- Catches disinfectant that slops over or drips inside a mobile robot, and is emptied by hand through a 14 mm rubber bung.
- It hangs under a steel plate, 86 mm above the floor. Datum: the plate's underside at the robot's axis, x to the rear.
- A 20 mm drain pipe comes down at (62, -83) and ends 6 mm below the plate.
- M4 threads in the plate: (±45, ±106).
- A 6 mm motor cable leaves on each side at x = 0, close under the plate, and rises through the plate at y = ±86 to ±120. It starts at |y| = 120 with its middle 3.5 mm under the plate, bends up at a radius of 24 mm, and moves with its sprung wheel, 15 mm up and down.
- Nuts under the plate keep |x| below 80; wheel parts begin at |y| = 120.
- To hold 0.8 litre or more before it spills, with 35 mm free above the floor.
- Carries its own liquid only, about 10 N. 1,000 a year.

Dilute acid or peroxide may stand in this pan for days, so it is moulded in polypropylene. At 1,000 a year a simple mould that opens up and down is enough.

The pan is 158 by 196 mm, which brings the drain pipe inside the wall and stays clear of the nuts. It is 46 mm deep, so 40 mm remain over the floor and 38 mm under the bung's head.

A notch 26 mm wide and 10 mm deep in each end wall passes the motor cable and sets the spill level. With the wheel at its lowest, the cable's bend reaches 9.9 mm below the plate at the wall. That leaves 0.1 mm, less than the moulding and the cable vary by, so as drawn the cable will rub on the notch's edge. The notches must be 14 mm deep, which leaves 4 mm under the cable; the pan then holds about 152 × 190 × 29.5 mm, 0.85 litre, still over the 0.8 asked for. Below the notches as drawn the pan holds about 152 × 190 × 33.5 mm, just under 1 litre. The pipe ends 4 mm above that level, so on a level floor it stays out of the liquid.

The walls are 2.5 mm with 1° of draft. The notch sides lean 5°, because there steel closes on steel. Four ears, 3 mm thick, have 5 mm holes for the M4 screws. The bung's hole is in the floor near the rear wall.

The part in FreeCAD (millimetres):

```python
"""Drip pan. Catches what comes down the drain pipe, and is emptied by its bung"""

import math

import FreeCAD as App
import Part
from FreeCAD import Vector

WALL = 3  # thickness of the ears
CLEAR = {3: 3.4, 4: 4.5, 5: 5.5, 6: 6.6, 8: 9, 10: 10.5}  # clearance holes


def corners(dx, dy, x=0, y=0):
    return [(x + i * dx, y + j * dy) for i in (-1, 1) for j in (-1, 1)]


PAN_SIZE, PAN_T, PAN_CORNER, PAN_SPILL = (158, 196, 46), 2.5, 8, (26, 10)  # it holds 1 litre up to the notches in its sides, which also pass the motor cables
PAN_SCREWS, PAN_EAR_W, BUNG_AT, BUNG_D = corners(45, 106), 14, (60, 0), 14


def tan(degrees):
    return math.tan(math.radians(degrees))


def rounded_rectangle(x, y, z, radius):
    """A wire at height z, from -x to x and -y to y."""
    cx, cy = x - radius, y - radius
    arcs = [
        Part.makeCircle(radius, Vector(u, v, z), Vector(0, 0, 1), start, start + 90)
        for u, v, start in ((cx, cy, 0), (-cx, cy, 90), (-cx, -cy, 180), (cx, -cy, 270))
    ]
    edges = []
    for arc, following in zip(arcs, arcs[1:] + arcs[:1]):
        side = Part.makeLine(arc.valueAt(arc.LastParameter), following.valueAt(following.FirstParameter))
        edges += [arc, side]
    return Part.Wire(edges)


def drilled(places, d, z0, z1):
    return [Part.makeCylinder(d / 2, z1 - z0, Vector(x, y, z0)) for x, y in places]


def pan_body(inset, bottom_radius):
    """Origin on the plate's underside; it narrows downward."""
    x, y = PAN_SIZE[0] / 2 - inset, PAN_SIZE[1] / 2 - inset
    depth, corner = PAN_SIZE[2] - inset, PAN_CORNER - inset
    draft = depth * tan(1)
    top = rounded_rectangle(x, y, 0, corner)
    bottom = rounded_rectangle(x - draft, y - draft, -depth, corner - draft)
    body = Part.makeLoft([top, bottom], True, True)
    return body.makeFillet(bottom_radius, [e for e in body.Edges if e.CenterOfMass.z < -depth + 0.01])


def pan_ear(x, y):
    """An ear with a round end about its screw; it reaches back into the pan's wall."""
    r = PAN_EAR_W / 2
    back = y - math.copysign(PAN_EAR_W, y)
    left, right = Vector(x - r, y, 0), Vector(x + r, y, 0)
    sides = Part.makePolygon([left, Vector(x - r, back, 0), Vector(x + r, back, 0), right])
    end = Part.Arc(right, Vector(x, y + math.copysign(r, y), 0), left).toShape()
    return Part.Face(Part.Wire(sides.Edges + [end])).extrude(Vector(0, 0, -WALL))


def pan_notches():
    half, reach = PAN_SPILL[0] / 2, PAN_SIZE[1] / 2 + 2
    depth = PAN_SPILL[1]
    low = half - depth * tan(5)
    profile = Part.makePolygon([
        Vector(-half, -reach, 0),
        Vector(-low, -reach, -depth),
        Vector(low, -reach, -depth),
        Vector(half, -reach, 0),
        Vector(-half, -reach, 0),
    ])
    return Part.Face(profile).extrude(Vector(0, 2 * reach, 0))


pan = pan_body(0, PAN_T + 1.5)
pan = pan.multiFuse([pan_ear(x, y) for x, y in PAN_SCREWS]).removeSplitter()
pan = pan.cut(pan_body(PAN_T, 1.5))
pan = pan.cut(pan_notches())
for hole in drilled(PAN_SCREWS, CLEAR[4] + 0.5, -WALL, 0) + drilled([BUNG_AT], BUNG_D, -PAN_SIZE[2], PAN_T - PAN_SIZE[2]):
    pan = pan.cut(hole)

result = pan
Part.show(result)
```
